Please design the cover that closes the space between two neighbouring shoulder blocks of a hanging robot. Three go on each robot, 180 a year. It slides on horizontally from outside and carries no load beyond handling.

Measure from the robot's axis and mounting face, with y outward along the cover's centre line.

- Two motors lie inside. Their axes are 63 below the mounting face and 152 from the robot's axis, square to radii at ±60° from the centre line.
- From its block's middle plane, each motor is 110 square, with 10 bevels along its four edges, from 50 to 134, then 71 in diameter to 200. The block's end face is at 50.
- A terminal box rises from each motor: 74 to 120 along its axis, 36 wide.
- A top plate, 5 below the mounting face, has M5 threads at x ±18, y 180. Its sockets, inside y 156, must stay open.
- Two posts with M4 threads end 130 below the mounting face, at x ±87.5, y 177.5.

At 180 a year one simple mould is reasonable, so the whole shape has to come out in a single draw, outward from the robot's centre. I choose ABS with an even 2.5 mm wall. Top and floor lean 1°, opening toward the centre, so that the core pulls out.

The two side faces stand 215 mm from the robot's axis. The motors reach 152 + 55 = 207 mm, which leaves 5.5 mm inside the wall. The body is 130 mm high, with 18 mm bevels along its upper and lower outer edges. The upper ones pass the motors' own bevels with 1.4 mm to spare. Each end stops 1.5 mm short of the shoulder block.

The top is cut back round the terminal boxes with 4 mm to spare, and to y 168 in front of the sockets. Because that notch opens toward the centre, it needs no slide in the mould.

The four screw holes lie square to the draw, so they are drilled in a jig afterwards. They are 6 mm for M5 and 5 mm for M4, which takes up moulding scatter.

The model, in CadQuery:

```python
"""Cover. x and y start at the robot's axis; z points up from the cover's top, 2.5 below the mounting face."""

import math
import cadquery as cq

SHOULDER_R = 152
CLEAR = {3: 3.4, 4: 4.5, 5: 5.5, 6: 6.6, 8: 9}


def turned(points, angle):
    c, s = math.cos(math.radians(angle)), math.sin(math.radians(angle))
    return [(x * c - y * s, x * s + y * c) for x, y in points]


BLOCK_W = 100
PLATE_PITCH = 36
PLATE_OUTER = 180
COVER_SCREWS = [(s * PLATE_PITCH / 2, PLATE_OUTER) for s in (1, -1)]
COVER_R, COVER_SIDE, COVER_H, COVER_BEVEL, COVER_WALL = 215, 197, 130, 18, 2.5
COVER_END = BLOCK_W / 2 + 1.5
COVER_NOTCH = [(124, 174), (124, 121)]  # round the terminal box: along the shoulder axis, from the centre
COVER_NOTCH_R = 20
COVER_FLOOR_R = 100
COVER_POST_AT = 110
COVER_DRAFT, COVER_LEVEL = 1, 186  # top and floor lean in, and have their nominal heights that far out
DUCT, RIB = 18, 7
RIB_AT = (DUCT + RIB) / 2


def top(z):
    """A face at that height that looks up; holes go down from it."""
    return cq.Workplane("XY", origin=(0, 0, z))


def lobe(along, out, side=1):
    """A point at a shoulder block (along its motors' axis, outward from the centre) as the cover beside it sees it."""
    x, y = turned([(-along, out)], -60)[0]
    return side * x, y


def across(points):
    """Points at one shoulder block and their mirror images at the next."""
    return [lobe(*p) for p in points] + [lobe(*p, -1) for p in points[::-1]]


COVER_PARTING = lobe(COVER_END, COVER_FLOOR_R)[1]
COVER_POSTS = across([(COVER_POST_AT, SHOULDER_R + RIB_AT)])


def cover_rise(y):
    """How far top and floor stand out there, by their draft."""
    return (COVER_LEVEL - y) * math.tan(math.radians(COVER_DRAFT))


def cover_envelope(inset=0):
    """The faceted body, carried on to the mould's parting."""
    out, spare = COVER_R - inset, math.ceil(cover_rise(COVER_PARTING - inset))
    start = (COVER_PARTING - inset - out / 2) / math.cos(math.radians(30))
    body = (
        top(spare - inset)
        .polyline(across([(start, out), (COVER_SIDE - inset * math.tan(math.radians(30)), out)]))
        .close()
        .extrude(2 * (inset - spare) - COVER_H)
        .edges("#Z")
        .filter(lambda e: e.Center().y > COVER_PARTING + 1)
        .chamfer(COVER_BEVEL + spare - inset * (2 - math.sqrt(2)))
    )
    near, far = 0, 2 * COVER_R
    drafted = (
        cq.Workplane("YZ")
        .polyline([
            (near, cover_rise(near) - inset),
            (far, cover_rise(far) - inset),
            (far, inset - COVER_H - cover_rise(far)),
            (near, inset - COVER_H - cover_rise(near)),
        ])
        .close()
        .extrude(2 * COVER_R, both=True)
    )
    return body.intersect(drafted)


def cover_notch():
    """What the top leaves open round the terminal boxes and the top plate's sockets."""
    return (
        top(COVER_BEVEL)
        .polyline(across([(0, 0.5 * COVER_FLOOR_R), (0, COVER_NOTCH[0][1]), *COVER_NOTCH]))
        .close()
        .extrude(-2 * COVER_BEVEL)
        .edges("|Z")
        .filter(lambda e: abs(abs(e.Center().x) - lobe(*COVER_NOTCH[1])[0]) < 0.01)
        .fillet(COVER_NOTCH_R)
        .edges("|Z")
        .filter(lambda e: abs(abs(e.Center().x) - lobe(*COVER_NOTCH[0])[0]) < 0.01)
        .fillet(COVER_WALL)
    )


def cover_moulding():
    room = (
        cover_envelope(COVER_WALL)
        .edges()
        .filter(lambda e: e.Center().y > COVER_PARTING)
        .fillet(COVER_WALL / 2)
    )
    between_ends = (
        cq.Workplane("XY")
        .polyline(across([(COVER_END, COVER_FLOOR_R / 2), (COVER_END, 5 * COVER_FLOOR_R)]))
        .close()
        .extrude(2 * COVER_H, both=True)
    )
    return cover_envelope().cut(room).intersect(between_ends).cut(cover_notch())


screw_holes = top(1).pushPoints(COVER_SCREWS).circle((CLEAR[5] + 0.5) / 2).extrude(-(COVER_WALL + 2))
post_holes = top(-COVER_H - 1).pushPoints(COVER_POSTS).circle((CLEAR[4] + 0.5) / 2).extrude(COVER_WALL + 2)

result = cover_moulding().cut(screw_holes).cut(post_holes)
```
